This wheel takes the drive in the third of four gear stages of a micro servo and passes it to the pinion it sits on. z = 0 is its underside; mm.

- Driven by a 9-tooth pinion, module 0.3, 20 degrees, profile shift +0.55, case-hardened, axis 6.0 away, teeth from z = -0.25 to 1.55
- Reduction: 31:9
- Torque at stall: 0.14 N m
- Sits on a hardened 8-tooth pinion, module 0.3, profile shift +0.55, whose teeth are turned down to 2.6 across from z = 0 to 1.5; no loose parts between them
- Neighbouring wheels at z = -0.25 and 1.75 must not be touched
- Round space 10.2 across
- Greased, dry; 50,000 a year

The teeth take 0.14 / 0.00465 = 30 N. That is moderate for steel, so a toughened 42CrMo4 at 44 HRC will do against the case-hardened pinion. A flat disc 1.5 thick can be blanked from strip, broached, hobbed and then hardened.

31 and 9 teeth at module 0.3 give exactly the 6.0 between the axes. The driving pinion is shifted outward, so the wheel is shifted inward by 0.5, which brings it to 9.6 across and inside its space. The teeth are thinned by 0.03, which leaves 0.02 of backlash.

The bore is the counterpart of the eight turned-down teeth. It grips their flanks by 0.01 and clears their tips by 0.03. The press thus acts on the flanks that carry the torque and hardly spreads the wheel.

The part in CadQuery (millimetres):

```python
"""Top wheel."""

from math import acos, cos, pi, radians, sin, tan
import cadquery as cq

MODULE = 0.3  # in all four meshes, since the finer hobs of the first three are not stocked
PRESSURE_ANGLE, PINION_SHIFT, WHEEL_SHIFT = 20, 0.55, -0.5  # contact ratios of 1.23 to 1.34; 1.08 at least with all plays taken up and the seats 0.03 too far apart
WHEEL_THINNING = 0.03  # leaves a backlash of 0.02 against the pinions
MOTOR_TEETH, PINION_TEETH, WHEEL_TEETH = 7, 8, 32
CENTRE_TEETH, TOP_TEETH = 9, 31  # the centre pinion is the larger one, for the stem that passes through it
PINION_D = {MOTOR_TEETH: 2.94, PINION_TEETH: 3.26, CENTRE_TEETH: 3.57}  # topped to a land of a quarter module
WHEEL_D = {teeth: MODULE * (teeth + 2 + 2 * WHEEL_SHIFT) for teeth in (WHEEL_TEETH, TOP_TEETH)}
LEAF_H, LEAF_PRESS, LEAF_CLEAR = 0.2, 0.01, 0.03  # a wheel grips the flanks of its pinion's turned-down leaves and clears their tips, so the bore keeps its size
TOP_FACE = 1.5


def polar(r, angle):
    return r * cos(angle), r * sin(angle)


def tooth_gaps(teeth, shift, backlash, tip_d, face):
    """The gaps between involute teeth, with a tooth on +x."""
    alpha = radians(PRESSURE_ANGLE)
    base_r, root_r = MODULE * teeth / 2 * cos(alpha), MODULE * (teeth / 2 + shift - 1.25)
    half_tooth = (pi / 2 + 2 * shift * tan(alpha) - backlash / MODULE) / teeth + tan(alpha) - alpha
    radii = [base_r + (tip_d / 2 + 0.01 - base_r) * (k / 4) ** 2 for k in range(5)]
    flank = [(r, pi / teeth - half_tooth + tan(acos(base_r / r)) - acos(base_r / r)) for r in radii]
    lower, upper = [[polar(r, side * angle) for r, angle in flank] for side in (-1, 1)]
    gap = (
        cq.Workplane("XY")
        .moveTo(*lower[0])
        .spline(lower[1:], includeCurrent=True)
        .lineTo(radii[-1] + MODULE, 0)
        .lineTo(*upper[-1])
        .spline(upper[-2::-1], includeCurrent=True)
        .threePointArc((root_r, 0), lower[0])
        .close()
        .extrude(face)
        .val()
    )
    return (
        cq.Workplane("XY")
        .polarArray(0, 180 / teeth, 360, teeth)
        .eachpoint(lambda loc: gap.moved(loc))
    )


def leaf_seat_d(teeth):
    return MODULE * teeth + LEAF_H


def leaf_bore(teeth, face):
    """A wheel's bore: a side-fit spline on the turned-down leaves of its pinion."""
    return (
        cq.Workplane("XY")
        .circle(leaf_seat_d(teeth) / 2 + LEAF_CLEAR)
        .extrude(face)
        .cut(tooth_gaps(teeth, PINION_SHIFT, LEAF_PRESS, PINION_D[teeth], face))
        .union(cq.Workplane("XY").circle(leaf_seat_d(teeth) / 2 - LEAF_H).extrude(face))
    )


teeth = TOP_TEETH
face = TOP_FACE
leaves = PINION_TEETH

result = (
    cq.Workplane("XY")
    .circle(WHEEL_D[teeth] / 2)
    .extrude(face)
    .cut(tooth_gaps(teeth, WHEEL_SHIFT, WHEEL_THINNING, WHEEL_D[teeth], face))
    .cut(leaf_bore(leaves, face))
)
```
